This part carries gas from the body of a high-vacuum valve to its side flange. The body is a Ø42 tube with a Ø22.1 hole in its side, and the part leaves it at 90°, centred on that hole. Measured from the body's axis, the flange's socket is Ø25.6 and its floor lies at 46.5 mm; the flange's own bore is Ø22.1. Both ends are welded from inside and must be leak-tight at 1 bar difference, with no pockets that hold gas. Another weld runs round the body 17 mm below the hole's centre and must stay uncovered. The outside must wipe clean and the valve is baked to 150 °C. Sales call for 3,000 a year.

A plain tube coped to the body would meet it in a sharp outside corner that is hard to clean. I therefore turn the part from thick 304 tube and leave metal at the foot. A ball cutter rolls a 3 mm blend round it, and the end is then coped to a 21 mm radius so that it sits on the body.

The foot is trimmed to Ø29. It reaches 14.5 mm from the axis and stays 2.5 mm clear of the neighbouring weld.

The tube is Ø25.4, which leaves 0.1 mm all round in the socket. Its bore is 22.1 mm, flush with the hole and the flange, so the gas meets no step at either weld. That makes the wall 1.65 mm. The cope sets the distance from the body's axis to the far end at 46.5 mm.

The model, in CadQuery:

```python
"""Side tube."""

import cadquery as cq

TUBE_D, BORE = 25.4, 22.1
SIDE_X = 50  # face of the side port: the standard leg of a KF25 angle valve
TUBE_STOP = 3.5  # from the side flange's face to its tube
SHELL_D, SHELL_Z = 42, 33
BLEND_R = 3
SADDLE_D, TOE = 29, 0.3
FLANGE_Z = 75
SHELL_SOCKET = 1
SHELL_L = FLANGE_Z + SHELL_SOCKET - SHELL_Z


def disc(d, z0, z1):
    """A cylinder on the axis, between two heights."""
    return cq.Workplane("XY", origin=(0, 0, z0)).circle(d / 2).extrude(z1 - z0)


length = SIDE_X - TUBE_STOP  # from the shell's axis, which lies along x
shell_end = cq.Workplane("YZ", origin=(-SHELL_L / 2, 0, 0))
tube = (
    shell_end.circle(SHELL_D / 2 + TOE)
    .extrude(SHELL_L)
    .union(disc(TUBE_D, 0, length))
    .edges("%BSPLINE")
    .fillet(BLEND_R)
    .intersect(disc(SADDLE_D, 0, length))
    .cut(shell_end.circle(SHELL_D / 2).extrude(SHELL_L, combine=False))
    .cut(disc(BORE, 0, length))
)

result = tube
```
